- Closes the top of a water chamber in a pool cleaner's PVC manifold, for good.
- Datum: the chamber's flat top face, and the line through its two round ends.
- The opening has two round ends, 12.1 mm across and 47 mm apart. A slot 3.9 mm wide joins them, its middle 0.9 mm to the rear of that line.
- The chamber's walls round the opening are about 2.5 mm thick.
- Water stands at 1 bar inside. The joint must not weep, and is never opened again.
- Chlorinated water on both sides.
- 60,000 a year, fitted by hand.

The open area is about 370 mm², so 1 bar pushes the lid up with 37 N. That is little for a cemented joint, provided the cement works in shear and not as a butt seam. PVC like the manifold's lets one solvent cement soften both pieces.

A 2 mm plate covers the walls. Under it a lap of the opening's own shape reaches 3 mm down, with play for the cement: 0.04 mm a side at the seam and 0.10 mm at the lap's foot, as lap and chamber taper opposite ways. Its edge offers some 410 mm², so the cement carries only about 0.1 MPa.

The offset slot means that the lid fits only one way round, and the lap places it without a jig.

In the two round ends the lap is hollowed from below to a 2 mm wall. Solid plugs there would be 5 mm thick and sink as they cool. The mould is a plain one, parted flat at the seam.

The model, in build123d:

```python
"""Manifold lid, drawn where it sits in the cleaner.

The chamber's top face is z = 66, and the line through its two round ends is y = 42, with x = 0 midway between them; y runs to the rear.
"""

import math
from build123d import *

WALL = 2.5
DRAFT = 0.6
SLOPE = math.tan(math.radians(DRAFT))
FLOOR_Z = 12
JET_SHOULDER = 38.2
PLATE_Z = FLOOR_Z + WALL
MANIFOLD_Z = PLATE_Z + 2
RISER_LID = 66
LOBE = (23.5, 42)
LOBE_R = 8.8
LAP_H, CEMENT = 3, 0.05  # depth and nominal play of the cemented lap
CUT = Mode.SUBTRACT


def rounded(corners, closed):
    """Lines and tangent arcs through (point, radius) corners."""
    edges, at = [], None if closed else corners[0][0]
    first = None
    for k in range(len(corners)) if closed else range(1, len(corners) - 1):
        point, radius = corners[k]
        back, on = (corners[k - 1][0] - point).normalized(), (corners[(k + 1) % len(corners)][0] - point).normalized()
        half = math.radians(back.get_angle(on)) / 2
        reach = radius / math.tan(half)
        start, end = point + back * reach, point + on * reach
        if at is None:
            first = start
        else:
            edges.append(Edge.make_line(at, start))
        if radius:
            edges.append(Edge.make_three_point_arc(start, point + (back + on).normalized() * (radius / math.sin(half) - radius), end))
        at = end
    return Wire([*edges, Edge.make_line(at, first if closed else corners[-1][0])])


def outline(plane, points):
    """A sketch through (u, v) corners, facing as its plane does; a third number rounds that corner."""
    if sum(a[0] * b[1] - b[0] * a[1] for a, b in zip(points, [*points[1:], points[0]])) < 0:
        points = points[::-1]
    return Face(rounded([(plane.from_local_coords((p[0], p[1], 0)), p[2] if len(p) > 2 else 0) for p in points], True))


def inset(points, by):
    """Anticlockwise corners, each side moved inward by one size or by its own."""
    by, out = by if isinstance(by, list) else [by] * len(points), []
    for k, p in enumerate(points):
        before, after = points[k - 1], points[(k + 1) % len(points)]
        u, v = Vector(p[0] - before[0], p[1] - before[1]).normalized(), Vector(after[0] - p[0], after[1] - p[1]).normalized()
        turn = u.cross(v).Z
        shift = (v * by[k - 1] - u * by[k]) / turn
        radius = [max(p[2] - math.copysign(1, turn) * min(by[k - 1], by[k]), 0.3)] if len(p) > 2 else []
        out.append((p[0] + shift.X, p[1] + shift.Y, *radius))
    return out


def facing(origin, way, x_dir=None):
    return Plane(origin, x_dir=x_dir, z_dir=way)


def skin(faces, ruled=True):
    return Solid.make_loft([f.outer_wire() for f in faces], ruled)


def drafted(points, z0, z1, draft=DRAFT, plane=Plane.XY):
    """An extrusion of anticlockwise corners from z0 to z1 that narrows on its way."""
    return skin([outline(plane.offset(z0), points), outline(plane.offset(z1), inset(points, abs(z1 - z0) * math.tan(math.radians(draft))))])


def rectangle(u0, u1, v0, v1, radius=0):
    return [(u, v, radius) if radius else (u, v) for u, v in ((u0, v0), (u1, v0), (u1, v1), (u0, v1))]


def turned(points, plane=Plane.XY):
    """A section (radius, height), revolved about the plane's normal."""
    return Solid.revolve(outline(Plane(plane.origin, plane.x_dir, -plane.y_dir), points), 360, Axis(plane.origin, plane.z_dir))


def rod(start, end, r0, r1=None):
    start, end = Vector(start), Vector(end)
    return turned([(0, 0), (r0, 0), (r1 or r0, (end - start).length), (0, (end - start).length)], facing(start, end - start))


def one(part):
    (solid,) = part.part.solids()
    return solid


def dumbbell(wall, z0, z1, draft=DRAFT):
    """Two round ends and the bar that joins them; at z0 they lie so far inside the chamber's outline at its foot."""
    r = LOBE_R + 0.3 - wall
    lobes = [rod((side * LOBE[0], LOBE[1], z0), (side * LOBE[0], LOBE[1], z1), r, r - (z1 - z0) * math.tan(math.radians(draft))) for side in (-1, 1)]
    return [*lobes, drafted(rectangle(-LOBE[0], LOBE[0], JET_SHOULDER - 0.3 + wall, 47.9 - wall), z0, z1, draft)]


lap = WALL + (RISER_LID - MANIFOLD_Z + LAP_H) * SLOPE + CEMENT
with BuildPart() as lid:
    add([*dumbbell(0, RISER_LID, RISER_LID + 2), *dumbbell(lap, RISER_LID - LAP_H, RISER_LID, -DRAFT)])
    add(dumbbell(lap + 2, RISER_LID - LAP_H - 1, RISER_LID - 0.5)[:2], mode=CUT)

result = one(lid)
```
